This plate closes the top of a welded lift column and carries the lift's motor. Origin: the column's axis at the plate's underside; y points to the lift screw.

- It rests on two ribs, 12 mm thick at x = ±103, y −130 to 22, and on an upright plate, x ±111, y 22 to 42.
- The motor hangs through it from a 134 × 100 mm sliding mount, centred at y = −63.5. The mount has slots at x ±56, 35 mm before and behind its centre. The motor is 80 mm square; its plugs stand out 22 mm to the rear and must pass.
- The screw turns at y = 74. Its 32 mm locknut rises 3 mm past the underside.
- A cover, 284 mm wide inside, is lowered over the column and fixed to this plate. Nuts on its +x wall stand 2 mm proud at y = −59.
- Peak belt force: 300 N between motor and screw.
- Yearly need: 60.

The plate ties ribs and upright together and must keep the belt's centre distance. It is 15 mm S235, laser-cut, then drilled and tapped. That thickness gives the mount's M6 screws a full thread, and takes an M4 thread in each side edge for the cover.

The outline is 283 × 215 mm, 0.5 mm a side inside the cover. Eight M6 screws fix it: two into each rib and four into the upright. It unscrews, so the lift can be reached from above.

The motor's window is 88 × 112 mm. It is longer toward the rear, because the plugs have to go through with the motor.

Round the lift screw the front edge has a half-round notch of 19 mm radius, which clears the locknut by 3 mm. The +x edge has a small notch, 5.5 mm deep and 24 mm long, at y = −59. Without it the cover's nuts would catch on the edge as the cover comes down.

The part in CadQuery (millimetres):

```python
"""Column top."""

import math
import cadquery as cq

SHEET = 2
LOOSE = 0.5
COLUMN_W = 288
COLUMN_INNER = COLUMN_W - 2 * SHEET
FRAME_BACK = -140
FRAME_FACE = 75
COLUMN_TOP_T = 15
RIB_X = 97
RIB_T = 12
LIFT_SCREW_Y = 74
BELT_PITCH = 5
LIFT_TEETH = 30
LIFT_BELT_L = 425
LIFT_CENTRES = (LIFT_BELT_L - LIFT_TEETH * BELT_PITCH) / 2
LIFT_MOTOR_Y = LIFT_SCREW_Y - LIFT_CENTRES
LIFT_MOUNT = (134, 100)
MOTOR_WINDOW = (88, 112)
CHAIN_T = 22
LIFT_CHAIN_Y = 53
LIFT_CHAIN_R = 75
PITCH = {3: 0.5, 4: 0.7, 5: 0.8, 6: 1, 8: 1.25, 10: 1.5, 12: 1.75, 24: 3}
CLEARANCE = {3: 3.4, 4: 4.5, 5: 5.5, 6: 6.6, 8: 9, 10: 11, 12: 13.5}
BOTH = (-1, 1)

ANCHOR_SCREW_Y = LIFT_CHAIN_Y - LIFT_CHAIN_R - CHAIN_T / 2 - 26
TOP_SCREWS = [(i * x, y) for i in BOTH for x, y in ((RIB_X + RIB_T / 2, -100), (RIB_X + RIB_T / 2, -30), (48, 31), (92, 31))]


def rounded(w, h, radius, centre):
    """A block as thick as the plate, with round upright edges."""
    return cq.Workplane("XY").center(*centre).rect(w, h).extrude(COLUMN_TOP_T).edges("|Z").fillet(radius)


# Threads, with room past the screws' tips for the tap's lead.
shell_screw_depth = 10 + math.ceil(3.5 * PITCH[4])
shell_screws = (
    cq.Workplane("YZ")
    .workplane(offset=COLUMN_W / 2 - shell_screw_depth)
    .center(60, COLUMN_TOP_T / 2)
    .circle(4 / 2)
    .extrude(shell_screw_depth)
)

top = (
    rounded(COLUMN_INNER - 2 * LOOSE, FRAME_FACE - FRAME_BACK, 6, (0, (FRAME_FACE + FRAME_BACK) / 2))
    .cut(rounded(*MOTOR_WINDOW, 6, (0, LIFT_MOTOR_Y - 9)))
    .cut(cq.Workplane("XY").center(0, LIFT_SCREW_Y + 10).slot2D(58, 38, 90).extrude(COLUMN_TOP_T))
    .cut(rounded(12, 24, 4, (COLUMN_INNER / 2, ANCHOR_SCREW_Y)))  # passes the shell's nuts
    .cut(shell_screws)
    .cut(shell_screws.mirror("YZ"))
)

# Clearance holes for the top plate screws, then threads for the lift mount.
top = (
    top.faces(">Z")
    .workplane(origin=(0, 0, 0))
    .pushPoints(TOP_SCREWS)
    .hole(CLEARANCE[6])
    .faces(">Z")
    .workplane(origin=(0, LIFT_MOTOR_Y, 0))
    .rarray(LIFT_MOUNT[0] - 22, LIFT_MOUNT[1] - 30, 2, 2)
    .hole(6)
)

result = top
```
